Four small blocks join a robot's ABS bumper shell to the steel plate that carries it.

Requirements for each block, measured from the shell's inner face at the plate's top:
- The plate is 3 mm thick, and a 3.5 × 13 tapping screw comes up through it, 10.3 mm in from the shell.
- The shell's wall leans inward 1° with height. Its inside is curved to a radius of about 310 mm in plan.
- No fastener may show on the shell's outside.
- Driving against an obstacle pushes the shell towards the plate with up to 286 N, the peak of the wheel motors; short blows are higher. At worst one block takes it all. Buffers behind the shell's upper edge keep it from tipping.
- Room: 22 mm inward, as the shell and its plate slide 5 mm towards the chassis, and 40 mm up.
- 1,600 a year.

The joint to the shell has to be invisible, so the block is glued, and it is ABS like the shell so that one solvent or adhesive suits both. A plain shape like this is sawn from bar and drilled.

It is 20 mm wide, 26 mm high and 18 mm deep. Across 20 mm the shell's curve departs from flat by only 0.16 mm, which glue fills, so the end is sawn flat. It is sawn at 1° to match the wall. The glue is 0.3 mm thick in the middle and 0.14 mm at the sides, so the screw's hole is drilled 10 mm from this end. The glued face is 520 mm², so 286 N presses it with 0.55 MPa.

The screw reaches 10 mm into a 2.8 mm pilot hole, drilled 14 mm deep so that it never bottoms. Its thread bears with about 286/(3.5 × 10) = 8 MPa. Blows are to be tested.

The model, in CadQuery:

```python
"""Bumper block."""

import math
import cadquery as cq

DRAFT = 1
TAPPING_PILOT = 2.8
BLOCK_W = 20
BUMPER_BLOCK = (18, 26, 10)
TAN_DRAFT = math.tan(math.radians(DRAFT))


def fixing_block(depth, height, screw):
    """Bonded to a shell, so its end has the shell's draft."""
    return (
        cq.Workplane("XZ")
        .polyline([(-depth, 0), (0, 0), (-height * TAN_DRAFT, height), (-depth, height)])
        .close()
        .extrude(BLOCK_W / 2, both=True)
        .copyWorkplane(cq.Workplane("XY", origin=(-screw, 0, 0)))
        .circle(TAPPING_PILOT / 2)
        .cutBlind(14)
    )


result = fixing_block(*BUMPER_BLOCK)
```
